Two sprung castors steady the truck, and each needs a piece that joins the castor to its sliding post: 600 a year.

All sizes are from the castor's swivel axis. Below is the castor's top plate, 85 mm along the truck, 100 mm across and 4 mm thick, with 8.5 mm holes at 60 × 80 mm. Above stands a 30 mm post with a 25 mm lower end and a 40 mm coil spring round it. The spring gives 280 to 370 N; at the end of its 10 mm travel the castor may carry 2 kN. The post is round and free to turn, so this piece should be kept from turning. The frame's upright face, 90 mm inboard, is free from 110 mm ahead of the axis to 18 mm behind it. A skirt stands 73 mm outboard, flat from 52 mm ahead of the axis to 89 mm behind it. Floor dust is normal.

The pad is a flat plate of 8 mm S355, cut by laser and tapped, then welded to its post and zinc plated. Eight millimetres gives the four M8 screws a full diameter of thread, so no nuts are needed. The main area, 88 × 123 mm, backs the whole castor plate. A 25 mm reamed hole takes the post's end, which centres it for welding.

A tongue reaches inboard to 0.5 mm from the frame's face and slides along it over the travel. It lies between 62 and 4 mm ahead of the axis, clear of the part of the face that is in use.

Against turning, the tongue is only half an answer. One way, its front corner meets the frame after about half a degree. The other way, the tongue swings clear, and the skirt has to stop the pad. With an outer edge at 52 mm, enough for the castor plate, the pad's corner would pass the skirt with 7 mm to spare. So the outer edge stands 71 mm outboard, over the full 88 mm. That leaves 2 mm to the skirt, and the front outer corner stops the pad the other way after about 3 degrees. The castor's easy swivel keeps the turning effort on both stops low.

The plate is plain on both faces, so it is turned over for the other side.

CAD program (CadQuery, mm):

```python
"""Castor pad."""

import cadquery as cq

HALF = 370
SKIN = 2
RAIL_T = 5
FORK_Y = 190
LUG_T = 20
CASTOR_AT = (-205, 290)
CASTOR_HOLES = (60, 80)
CASTOR_PAD = 8

inner = FORK_Y + LUG_T / 2 + 0.5 - CASTOR_AT[1]
outer = HALF - SKIN - RAIL_T - 2 - CASTOR_AT[1]  # the front corner stops against the skirt

# corners (x, y, radius)
corners = [
    (44, outer, 6),
    (-44, outer, 6),
    (-44, -52, 10),
    (-62, inner, 3),
    (-4, inner, 3),
    (8, -52, 10),
    (44, -52, 6),
]

pad = cq.Workplane("XY").polyline([(x, y) for x, y, r in corners]).close().extrude(CASTOR_PAD)
for x, y, r in corners:
    corner = cq.selectors.NearestToPointSelector((x, y, CASTOR_PAD / 2))
    pad = pad.edges("|Z").edges(corner).fillet(r)

result = (
    pad.faces(">Z")
    .workplane(origin=(0, 0, CASTOR_PAD))
    .hole(25)
    .faces(">Z")
    .workplane(origin=(0, 0, CASTOR_PAD))
    .rarray(*CASTOR_HOLES, 2, 2)
    .hole(8)
)
```
